An infrared sensor looks out of each side of a pool robot and tells how near the wall is. Design the housing that lets it see and keeps it dry at 2.5 m. 80,000 a year.

Depths count inward from the side panel's outer face, places from the sensor's middle.
- The panel's opening is 31 × 15 mm at its face. The sensor's front should stand slightly proud, by 2 mm at most.
- Two bosses behind the panel, 21 mm to either side along the opening's length, end at depth 10. They take 2.9 mm tapping screws from behind.
- The circuit board is 27.7 × 11.7 × 1.6 mm, with its front at depth 4.5. Its parts need 4.5 mm of room before it.
- It works at 850 nm; from outside the electronics should not show.
- A 4 mm cable leaves at the back.

An O-ring round so small a board would need a groove, a flange and a lid. The housing is a cup that is open only at the back: the board lies on a step inside, and potting resin fills the 6.9 mm behind it. The front then has no joint at all.

It is polycarbonate, dyed to pass infrared only, so it looks dark and still lets 850 nm through. Injection moulding in a polished mould gives the clear face.

The cup is 31 × 15 mm and 14.5 deep, with 1.4 mm walls. Its 1° taper leaves about 0.2 mm all round in the panel's opening. The face stands 1.5 mm proud, and there are 4.6 mm between it and the board. The step is 1 mm wide.

Two ears, 3 mm thick, lie on the bosses and carry the screws, outside the potted room.

The model, in CadQuery:

```python
"""Sensor window. z = 0 is the cup's open back, at depth 13, and z runs outward to the face.
Sizes that end in _Y count from the robot's middle plane; the panel's outer face is at 194.5 there."""

from math import radians, tan
import cadquery as cq

WALL = 3  # the ears
DRAFT = 1
CLEAR = {2.9: 3.2, 3: 3.4, 3.5: 3.9, 4: 4.5, 4.2: 4.6}
SENSOR_L = 31
SENSOR_H = 15
SENSOR_FACE_Y = 196
SENSOR_BOARD_Y = 190
SENSOR_FOOT_Y = 181.5
SENSOR_SCREW = 21
SENSOR_WALL = 1.4


def slope(angle):
    return tan(radians(angle))


def frame(length, width, r):
    return cq.Sketch().rect(length, width).vertices().fillet(r).reset()


def pad(length, width, height, r):
    """A drafted pocket or box: length x width at its root, the length along x."""
    less = 2 * height * slope(DRAFT)
    root = frame(length, width, r)
    top = frame(length - less, width - less, r - less / 2)
    return cq.Workplane("XY").placeSketch(root, top.moved(cq.Location((0, 0, height)))).loft(ruled=True)


length = SENSOR_L
width = SENSOR_H
r = 2.2
depth = SENSOR_FACE_Y - SENSOR_FOOT_Y
board_at = SENSOR_BOARD_Y - SENSOR_FOOT_Y
screw_at = SENSOR_SCREW
screw = 2.9
wall = SENSOR_WALL

ears = cq.Workplane("XY").slot2D(2 * screw_at + 9, 9).extrude(WALL)
board = pad(length - 2 * wall, width - 2 * wall, board_at, r - wall)
corner = max(r - wall - 1, 0.9)
pocket = (
    pad(length - 2 * wall - 2, width - 2 * wall - 2, depth - wall, corner)
    .faces(">Z")
    .edges()
    .fillet(min(wall, corner) / 2)
)
screws = (
    cq.Workplane("XY", origin=(0, 0, -1))
    .pushPoints([(screw_at, 0), (-screw_at, 0)])
    .circle(CLEAR[screw] / 2)
    .extrude(5)
)

cup = pad(length, width, depth, r).union(ears).cut(board).cut(pocket).cut(screws)

result = cup
```
